The robot's eyes are amber lamps behind domed lenses. We need the ring that frames each one and holds its lens; ten a year.

It sits on a flat, round seat on the head, 60 mm across, which is the datum. The seat is 8 mm thick and has three 3.4 mm holes on a 52 mm circle, for M3 × 12 screws from inside the head. No screw may show from outside.

The lamp stands in the middle of the seat. Its reflector is 30 mm across, and it rises 9 mm. The lens is 44 mm across with a straight rim 4 mm high and a flat back, and it is glued in from the front. The ring should look like a piece of optical equipment, in olive green. There is no load beyond handling.

A ring with a lens seat is plain lathe work. It is turned from aluminium 6061-T6 in two set-ups, tapped in a jig and painted; the alloy gives crisp steps and holds small threads.

The height follows from the lamp and lens. The lamp rises 9 mm, so the lens rests on a ledge at 11 mm and clears it by 2 mm. Its 4 mm rim then ends level with the front, at 15 mm. The lens bore is 44.1 mm, with a small chamfer for the glue. The opening below is 40 mm, which leaves a ledge 2 mm wide and room round the reflector.

At 62 mm across, the ring covers the edge of its seat. The M3 threads enter from the back and are 6 mm deep; the screws use 4 mm of that. Even the drill's end stops 3.5 mm short of the lens ledge, so nothing shows in front.

Outside, a chamfer and a step narrow the ring toward the lens, for its looks.

The model, in CadQuery:

```python
"""Eye bezel."""

import cadquery as cq

THREAD = {3: 0.5, 4: 0.7, 5: 0.8, 6: 1.0, 8: 1.25}  # ISO coarse pitches
BEZEL_D = 62
BEZEL_H = 15
BEZEL_BOLTS = 52
LENS_D = 44


def bore(at, d, depth):
    """A flat-ended hole up from each current location."""
    return at.circle(d / 2).extrude(depth)


def tapped(at, size, depth):
    """A blind thread, drilled three pitches deeper."""
    return bore(at, size, depth).union(bore(at, size - THREAD[size], depth + 3 * THREAD[size]))


def turned(profile):
    """Revolves (r, z) corners about z."""
    return cq.Workplane("XZ").polyline(profile).close().revolve(360, (0, 0, 0), (0, 1, 0))


BEZEL_SCREWS = cq.Workplane("XY").polarArray(BEZEL_BOLTS / 2, 90, 360, 3)
LENS_SEAT = BEZEL_H - 4
BEZEL = [(LENS_D / 2 - 2, 0), (BEZEL_D / 2, 0), (BEZEL_D / 2, BEZEL_H - 6), (BEZEL_D / 2 - 3, BEZEL_H - 3), (BEZEL_D / 2 - 5, BEZEL_H - 3), (BEZEL_D / 2 - 5, BEZEL_H - 1), (BEZEL_D / 2 - 6, BEZEL_H),
         (LENS_D / 2 + 0.55, BEZEL_H), (LENS_D / 2 + 0.05, BEZEL_H - 0.5), (LENS_D / 2 + 0.05, LENS_SEAT), (LENS_D / 2 - 2, LENS_SEAT)]

bezel = turned(BEZEL).cut(tapped(BEZEL_SCREWS, 3, 6))

result = bezel
```
